- Takes the drive off a small brushed motor, at up to 16,700 rpm and 2.5 mN m.
- Datum: the pinion's end nearest the motor, z = 0. The motor's boss ends at z -0.2.
- Shaft 1.5 across with a knurl of 1.55 from z 0 to 1.6, where it ends.
- Mating wheel: nylon, 55 teeth, module 0.3, 20 degrees, profile shift -0.45, tip diameter 16.77, at 9.75 centres. It lies at z 0.1 to 1.1 and can float up 0.25.
- Ratio 5.5:1; backlash 0.09, of which the wheel already gives 0.07.
- The wheel swells in damp air, so its tips need room.
- Turns in a round room 5.2 across with a ceiling at z 1.9.
- 200,000 a year; light silicone grease.

The ratio fixes 10 teeth, few enough to be undercut by a standard cutter. A profile shift of +0.45 module avoids that and matches the wheel's -0.45 at 9.75 centres.

Brass C360 suits the small bore and the press fit. The blank is turned and drilled in one chucking, then hobbed on its bore so that the teeth run true to the shaft. The 1.5 bore grips the 1.55 knurl, and a 0.15 chamfer at the motor end leads it on.

The teeth are 3.81 over the tips and 2.52 at the roots, leaving 0.51 mm of brass round the bore. Tooth load is only 2.5 / 1.5 = 1.7 N. The roots lie 0.105 below the wheel's tips, as room for swelling.

At 1.6 long, the pinion covers the 1 mm wheel over its whole float and stays 0.3 below the ceiling. Thinning the teeth by 0.02 completes the backlash.

CAD program (build123d, mm):

```python
"""Motor pinion."""

import math
from collections import namedtuple
from build123d import *

Mesh = namedtuple("Mesh", "module pinion wheel centres shift pinion_addendum wheel_addendum pinion_thinning backlash")
PIN_CENTRES = 9.75
MESH_1 = Mesh(0.3, 10, 55, PIN_CENTRES, 0.45, 0.9, 0.9, 0.02, 0.09)
PRESSURE_ANGLE, TIP_ROOM = 20, 0.13
HOBBED_TIP_ROOM = MESH_1.module * (1.25 - MESH_1.wheel_addendum)  # the first wheel's short tips stay out of the brass pinion's hobbed roots as it swells
PINION_W = 1.6
PINION_BORE = 1.5
PINION_LEAD_IN = 0.15


def involute(angle):
    return math.tan(angle) - angle


def toothed(module, teeth, shift, thinning, tip, root, turn=0.0):
    """An involute gear's outline between the radii tip and root, with round roots; the first tooth stands `turn` pitches from +x."""
    angle = math.radians(PRESSURE_ANGLE)
    pitch_r = module * teeth / 2
    base = pitch_r * math.cos(angle)
    half = lambda r: (math.pi / 2 + 2 * shift * math.tan(angle)) / teeth - thinning / (2 * pitch_r) + involute(angle) - involute(math.acos(min(base / r, 1)))
    at = lambda r, a: Vector(r * math.cos(a), r * math.sin(a))
    foot, step, edges = root + 0.3 * module, 2 * math.pi / teeth, []
    start = max(base, foot)
    for k in range(teeth):
        mid = (k + turn) * step
        for side in (-1, 1):
            edges.append(Edge.make_three_point_arc(*(at(r, mid + side * half(r)) for r in (start, 0.55 * start + 0.45 * tip, tip))))
            if foot < base:
                edges.append(Edge.make_line(*(at(r, mid + side * half(r)) for r in (foot, base))))
        edges.append(Edge.make_three_point_arc(at(tip, mid - half(tip)), at(tip, mid), at(tip, mid + half(tip))))
        edges.append(Edge.make_three_point_arc(at(foot, mid + half(foot)), at(root, mid + step / 2), at(foot, mid + step - half(foot))))
    return Face(Wire(edges))


def wheel_shift(mesh):
    angle, teeth = math.radians(PRESSURE_ANGLE), mesh.pinion + mesh.wheel
    working = math.acos(mesh.module * teeth / 2 * math.cos(angle) / mesh.centres)
    return (involute(working) - involute(angle)) * teeth / (2 * math.tan(angle)) - mesh.shift


def pinion_tip(mesh):
    return mesh.module * (mesh.pinion / 2 + mesh.shift + mesh.pinion_addendum)


def wheel_tip(mesh):
    return mesh.module * (mesh.wheel / 2 + wheel_shift(mesh) + mesh.wheel_addendum)


def pinion(mesh, turn=0.5, room=TIP_ROOM):
    return toothed(mesh.module, mesh.pinion, mesh.shift, mesh.pinion_thinning, pinion_tip(mesh), mesh.centres - wheel_tip(mesh) - room, turn)


with BuildPart() as gear:
    extrude(pinion(MESH_1, turn=0, room=HOBBED_TIP_ROOM), amount=PINION_W, dir=(0, 0, 1))
    with Locations((0, 0, PINION_W)):
        Hole(PINION_BORE / 2)
    chamfer(gear.edges().filter_by(GeomType.CIRCLE).sort_by(SortBy.LENGTH)[-2:].sort_by(Axis.Z)[0], PINION_LEAD_IN)

result = gear.part
```
